- The inner half of a drone's folding arm, between the frame and the hinge.
- Datum: x along the arm's axis from its root.
- Frame clamp: bore 45.1 mm, grips from x = 7 to 55. An M5 screw enters from the top at x = 31 and must fix the tube's angle.
- Hinge casting: bore 45.1 mm, takes the tube from x = 155 to a shoulder at 215. Cross holes of 4.1 mm run through its sides, horizontally, at x = 168.
- Two AWG10 wires and a 3.4 mm data cable pass through the middle.
- Load: the rotor at x = 672 lifts 250 N at peak and turns with 12 N·m about the vertical.
- Works outdoors. The plant does not process carbon fibre.
- 16,000 a year.

Bending decides this part. At the clamp's mouth the rotor is 617 mm away, so the moment is 250 × 0.617 = 154 N·m. The two bores fix the outside at 45 mm; wall and material are mine.

With carbon fibre ruled out, I use drawn 6061-T6 tube with a 1.2 mm wall. Its section modulus is 1,761 mm³, which gives 88 MPa at peak, well under half of yield. That leaves room for the many load cycles of a working season.

The tube is sawn to run from x = 3 to 215, through the whole clamp and up to the shoulder in the hinge. The 60 mm inside the casting is for bonding. Two 4.1 mm holes at x = 168 take rivets, and they sit on the sides, where vertical bending is least. A 5.1 mm hole on top at x = 31 receives the M5 screw. It lies inside the clamp, away from the highest stress. Drilling in a jig keeps the holes square to each other, and anodising protects the surface.

CAD program (build123d, mm):

```python
"""Stub tube."""

from collections import namedtuple
from build123d import *

Y = Vector(0, 1, 0)
Z = Vector(0, 0, 1)
SIDES = (-1, 1)
PITCH = {3: 0.5, 4: 0.7, 5: 0.8, 6: 1, 8: 1.25, 10: 1.5, 16: 2}  # ISO 261 coarse
RIVET_HOLE = 4.1
Bore = namedtuple("Bore", "at along d depth thread reamed", defaults=(0, False))
TUBE_D, TUBE_WALL = 45, 1.2
TUBE_R = TUBE_D / 2
STUB_FROM = 3
HINGE_AT = 299
CLAMP_AT = 31
SOCKET_END = -84
INNER_RIVET_X = -131


def outline(points, inset=0):
    """A closed outline; a third number rounds that corner."""
    with BuildSketch() as sketch:
        Polygon(*[p[:2] for p in points], align=None)
        for x, y, radius in (p for p in points if len(p) == 3):
            fillet(sketch.vertices().sort_by_distance((x, y, 0))[0], radius)
        if inset:
            offset(amount=-inset, kind=Kind.INTERSECTION)
    return sketch.sketch


def station(x):
    return Plane.YZ.offset(x)


def turned(points, axis=Axis.Z, at=Location(), mode=Mode.ADD):
    """Revolves (radius, z) points about z, or (x, radius) points about x."""
    with BuildPart() as feature:
        revolve(Plane.XZ * outline(points), axis)
    add(at * feature.part, mode=mode)


def drill(bores):
    """Drilled, reamed and tapped holes, each ending in the drill's point."""
    for bore in bores:
        core = (bore.d - PITCH[bore.d] if bore.thread else bore.d) / 2
        thread = [(bore.d / 2, bore.thread), (core, bore.thread)] if bore.thread else []
        turned([(0, -1), (bore.d / 2, -1), *thread, (core, bore.depth), (0, bore.depth + 0.6 * core)],
               at=Plane(bore.at, z_dir=bore.along).location, mode=Mode.SUBTRACT)


def stub_tube_holes():
    return [Bore((CLAMP_AT, 0, TUBE_R), -Z, 5.1, 4), *[Bore((HINGE_AT + INNER_RIVET_X, s * TUBE_R, 0), -s * Y, RIVET_HOLE, 4) for s in SIDES]]


start = STUB_FROM
end = HINGE_AT + SOCKET_END
bores = stub_tube_holes()

with BuildPart() as length:
    with BuildSketch(station(start)):
        Circle(TUBE_R)
        Circle(TUBE_R - TUBE_WALL, mode=Mode.SUBTRACT)
    extrude(amount=end - start)
    drill(bores)

result = length.part
```
